A toothed pulley must be fixed to the plain end of a ball screw without play, and come off again for service. z = 0 is the pulley's front face, with z toward the screw's end.

- Screw journal: 12 mm, plain, ending at z = 30
- Pulley: 25 long, bore tapering from 34.5 at z = 0 to 31 at z = 25; its place must follow from the journal's end; three M3 holes for a puller, 8 deep on a 38 mm circle, in its face at z = 25
- Spacer hub behind it: 31 bore, z = 25 to 41
- Nut M30 x 1.5, 8 thick, behind the hub, tightened to 70 N m; the part must be held meanwhile
- Torque 4.4 N m, reversing, up to 3,000 rpm
- Nothing may reach past z = -1.5 or z = 55
- 2,000 a year

The journal has no key, so I grip it by friction with a slit cone. It must spring and carry a thread, hence 42CrMo4, turned.

The outside follows the pulley's taper, 4° a side. Two crossed slits, 1.5 wide and 36 deep, make four jaws. At 70 N m the nut pulls about 11 kN. With friction of 0.12 the wedge presses 11 / tan(4° + 6.8°) = 58 kN on the journal, and 58 kN × 0.12 × 6 mm holds about 40 N m, nine times the need. As 4° is less than 6.8°, the taper stays stuck when the nut is undone. With nut and hub off, a puller screwed into the pulley's M3 holes and bearing on the cone's end frees it with about 58 kN × tan(6.8° - 4°) = 2.8 kN.

The bore is 30 deep and ends at a 3 mm web. That floor stops on the journal's end, which places the pulley without measuring. Behind it the cone is relieved to 19.5 mm. The M30 x 1.5 thread starts at z = 39.5, inside the hub, so the nut can always draw tight. A 19 mm hexagon is broached 10 deep into the end for the holding key.

CAD program (FreeCAD, mm):

```python
"""Screw cone."""

import math
import FreeCAD as App
import Part
from FreeCAD import Vector

INPUT_D, INPUT_L = 12, 40
PULLEY_L = 25
PULLEY_Y = -10
TAPER_BIG, TAPER_SMALL, TAPER_L = 34.5, 31, 23
TAPER_PRESS = 0.04
CONE_SLIT_W, CONE_SLIT_L, CONE_RELIEF_D, CONE_SOCKET_AF, CONE_SOCKET_L, CONE_LEAD_IN = 1.5, 36, 19.5, 19, 10, 0.6
CONE_DEPTH, CONE_WEB, CONE_WEB_BORE = INPUT_L + PULLEY_Y, 3, 7.5  # the floor stops on the journal's end, which places the pulley
HUB_L = 16
JAM_THREAD = 30
JAM_L = 8
CONE_L = PULLEY_L + HUB_L + JAM_L + 2.5
CONE_THREAD_Z = PULLEY_L + HUB_L - 1.5


def chamfered(rows):
    """The (diameter, z) corners of a turned outline, with its chamfers cut."""
    points = []
    for k, (d, z, *chamfer_size) in enumerate(rows):
        if not any(chamfer_size):
            points.append((d, z))
            continue
        for other in (rows[k - 1], rows[(k + 1) % len(rows)]):
            part = chamfer_size[0] / math.hypot((other[0] - d) / 2, other[1] - z)
            points.append((d + (other[0] - d) * part, z + (other[1] - z) * part))
    return points


def half_section(rows):
    """A turned outline as a face to revolve about z."""
    points = [Vector(d / 2, 0, z) for d, z in chamfered(rows)]
    return Part.Face(Part.makePolygon(points + points[:1]))


def relief(d, z0, z1, mouth=0.0):
    """A groove down to diameter d, to revolve and cut."""
    outside = max(d + 8, mouth + 1)
    return half_section([(d, z0), (outside, z0), (outside, z1), (d, z1)])


CONE_TAPER_END = TAPER_BIG + TAPER_PRESS - (TAPER_BIG - TAPER_SMALL) * TAPER_L / PULLEY_L
CONE_RELIEF = (27.7, CONE_THREAD_Z - 3, CONE_THREAD_Z)
CONE_OUTSIDE = [(CONE_RELIEF_D, CONE_L), (JAM_THREAD, CONE_L, 1), (JAM_THREAD, CONE_RELIEF[1]), (TAPER_SMALL - 0.1, CONE_RELIEF[1]), (TAPER_SMALL - 0.1, TAPER_L + 0.5), (CONE_TAPER_END, TAPER_L), (TAPER_BIG + TAPER_PRESS, 0)]
bore = INPUT_D
origin, axis = Vector(0, 0, 0), Vector(0, 0, 1)

web = [(CONE_WEB_BORE, CONE_DEPTH), (CONE_WEB_BORE, CONE_DEPTH + CONE_WEB), (CONE_RELIEF_D, CONE_DEPTH + CONE_WEB)]
cone = half_section([*CONE_OUTSIDE, (bore, 0, CONE_LEAD_IN), (bore, CONE_DEPTH), *web]).revolve(origin, axis, 360)
cone = cone.cut(relief(*CONE_RELIEF).revolve(origin, axis, 360))

slit = Part.makeBox(2 * TAPER_BIG, CONE_SLIT_W, CONE_SLIT_L, Vector(-TAPER_BIG, -CONE_SLIT_W / 2, 0))
for angle in (0, 90):
    cone = cone.cut(slit.rotated(origin, axis, angle))

# a hexagon key holds it while the nut is tightened
corner_r = CONE_SOCKET_AF / 2 / math.cos(math.pi / 6)
corners = [Vector(corner_r * math.cos(k * math.pi / 3), corner_r * math.sin(k * math.pi / 3), CONE_L) for k in range(6)]
socket = Part.Face(Part.makePolygon(corners + corners[:1])).extrude(Vector(0, 0, -CONE_SOCKET_L))
cone = cone.cut(socket)

result = cone.removeSplitter()
Part.show(result)
```
